The lid latch of a pool cleaner has a pin lying in open-topped supports. Something must cover it and keep the pin down.

Datum: the pin's axis, across the machine; y rearward, z up; mm.

- The pin is 4 thick; its supports are at x ±27, and reach back to y 5 and up to z 1.
- When the latch is pulled, spring and finger together lift the pin with up to 40 N.
- The lid's floor is at z -9.5 and 2.5 thick. It has two slots, 12.8 long in y about y 9.5, from 31.9 to 34.9 either side of the centre, open below.
- The latch lever turns under the part. In front of the pin it rises to z 5.5; behind, it fills up to z 8 between x ±25, as far back as y 19.
- The well around it is 86 wide and ends at y 21.
- It shows on top of the machine, in the sun. Yearly need: 40,000.

Forty newtons on the pin make this more than a cover, so the holding parts come first. Two legs snap through the lid's floor. The pin pushes 9.5 mm in front of them and the cap's heel stands 8 mm behind them, so together they hold 40 x 17.5 / 8 = 88 N, or 44 N each. Their barbs overlap by 0.7 mm over 12 mm of width and have square ledges, so an upward pull can't cam them out. Pressed from below, they still release.

Beside each leg, at x ±27, a thin rib comes down exactly to the top of the pin. It presses right over the support, where the pin can't bend. The rib's rear part runs down to the lid's floor and stops the cap from being pushed in.

The shell is 2 mm thick and 84 mm wide, and its curved top rises toward the rear. The front edge ends at z 5.8, just above the turning lever. The top's edges are rounded by 1.8 mm, except at the front.

ASA suits the sun. It is injection moulded, with a small slide for each barb.

The model, in FreeCAD:

```python
"""Latch cap. The pin's axis, the brief's datum, lies at y = LATCH_Y, z = LATCH_Z."""

import math
import FreeCAD as App
import Part
from FreeCAD import Vector

LATCH_Y = -138
LATCH_Z = 245
LATCH_HALF = 42
CLIP_WIDE, CLIP_THICK, BARB = 12, 2.6, 0.7
DRAFT = 0.6
LATCH_PIN = 4
CRADLE_X = 27
LATCH_FLOOR = 235.5
CAP_LEG_X, CAP_LEG_Y = 33, -128.5


def tan(angle):
    return math.tan(math.radians(angle))


def point(axis, u, v, w):
    """(u, v) across the axis and w along it: (y, z) across x, (x, z) across y, (x, y) across z."""
    return Vector(*{"x": (w, u, v), "y": (u, w, v), "z": (u, v, w)}[axis])


def rect(u0, u1, v0, v1, r=0):
    return [(u0, v0, r), (u1, v0, r), (u1, v1, r), (u0, v1, r)]


def outline(corners, axis="z", at=0.0, grow=0.0):
    """A closed wire through corners (u, v) or (u, v, radius), moved outward by grow."""
    spots = [Vector(c[0], c[1], 0) for c in corners]
    way = math.copysign(1, sum(a.x * b.y - a.y * b.x for a, b in zip(spots, spots[1:] + spots[:1])))
    ends = []
    for k, spot in enumerate(spots):
        a = (spot - spots[k - 1]).normalize()
        b = (spots[(k + 1) % len(spots)] - spot).normalize()
        here = spot + Vector(a.y + b.y, -a.x - b.x, 0) * (way * grow / (1 + a.dot(b)))
        r = corners[k][2] if len(corners[k]) > 2 else 0
        turn = [here]
        if r:
            r = max(r + grow * way * math.copysign(1, a.cross(b).z), 0.3)
            half = math.acos(min(a.dot(b), 1)) / 2
            inward = (b - a).normalize()
            turn = [here - a * (r * math.tan(half)), here + inward * (r * (1 / math.cos(half) - 1)), here + b * (r * math.tan(half))]
        ends.append([point(axis, p.x, p.y, at) for p in turn])
    edges = []
    for turn, following in zip(ends, ends[1:] + ends[:1]):
        if len(turn) == 3:
            edges.append(Part.Arc(*turn).toShape())
        edges.append(Part.LineSegment(turn[-1], following[0]).toShape())
    return Part.Wire(edges)


def prism(corners, axis, start, end, draft=0.0, grow=0.0):
    """The outline extruded from start to end, narrowing by the draft angle."""
    first = outline(corners, axis, start, grow)
    if not draft:
        return Part.Face(first).extrude(point(axis, 0, 0, end - start))
    last = outline(corners, axis, end, grow - abs(end - start) * tan(draft))
    return Part.makeLoft([first, last], True, True)


def clip(seat, root, held, at, release=90):
    """A snap leg from root down through a wall whose face lies at seat: it looks to +x, its back at x = at. Its barb holds at the angle release."""
    face, tip, slope = at + CLIP_THICK, seat - held - 0.1 - 4, (BARB + 0.1) * tan(90 - release)
    barb = [(face, tip + 3.2 - 0.7 * slope), (face, tip + 4 - 0.9 * slope), (face - BARB - 0.1, tip + 4 + 0.1 * slope)]
    side = [(at, tip), (at + 1, tip), *barb, (face - BARB - 0.1, seat), (face, seat), (face + (root - seat) * tan(DRAFT), root), (at - (root - tip) * tan(DRAFT), root)]
    leg = prism(side, "y", -CLIP_WIDE, CLIP_WIDE)
    return leg.common(prism(rect(at - 5, at + 9, -CLIP_WIDE / 2, CLIP_WIDE / 2), "z", tip, root, draft=-DRAFT))


def on_cap_legs(solid):
    return [solid.rotated(Vector(0, 0, 0), Vector(0, 0, 1), angle).translated(Vector(0, CAP_LEG_Y, 0)) for angle in (0, 180)]


def latch_cap_form(wall):
    arc = [Vector(-50, y + wall * 0.7, z - wall * 0.8) for y, z in ((-150, 249), (-134, 263), (-112, 274))]
    sides = Part.makePolygon([arc[2], Vector(-50, arc[2].y, 230), Vector(-50, arc[0].y, 230), arc[0]])
    profile = Part.Wire([Part.Arc(*arc).toShape()] + sides.Edges)
    form = Part.Face(profile).extrude(Vector(100, 0, 0))
    plan = [(-LATCH_HALF, -146.5 - 3 * wall), (LATCH_HALF, -146.5 - 3 * wall), (LATCH_HALF, -117.5, 5), (-LATCH_HALF, -117.5, 5)]
    return form.common(prism(plan, "z", 232, 280, draft=1.5, grow=0.3 - wall)).Solids[0]


def under_latch_cap():
    return prism([(-155, 225), (-105, 225), (-105, 262), (-122, 260), (-138, 250.8), (-155, 250.8)], "x", -80, 80)


cap = latch_cap_form(0)
crown = max(cap.Faces, key=lambda face: face.CenterOfMass.z)
cap = cap.makeFillet(1.8, sorted(crown.Edges, key=lambda edge: edge.CenterOfMass.y)[1:])
cap = cap.cut(latch_cap_form(2)).cut(under_latch_cap())

headroom = latch_cap_form(1).fuse(prism(rect(-40, 40, -141, -119), "z", 220, 240)).removeSplitter()
for leg in on_cap_legs(clip(LATCH_FLOOR, 275, 2.5, CAP_LEG_X)):
    cap = cap.fuse(leg.common(headroom))

pin_top = LATCH_Z + LATCH_PIN / 2
side_view = [(LATCH_Y - 2.4, 275), (LATCH_Y - 2, pin_top), (LATCH_Y + 6, pin_top), (LATCH_Y + 8, LATCH_FLOOR), (LATCH_Y + 17.5, LATCH_FLOOR), (LATCH_Y + 19.4, 275)]
for x in (-CRADLE_X, CRADLE_X):  # a rib beside each leg holds the pin down, and stands on the lid behind it
    rib = prism(side_view, "x", x - 2, x + 2)
    rib = rib.common(prism(rect(x - 0.6, x + 0.6, -150, -110), "z", LATCH_FLOOR - 1, 276, draft=-DRAFT))
    cap = cap.fuse(rib.common(headroom))

result = cap.removeSplitter()
Part.show(result)
```
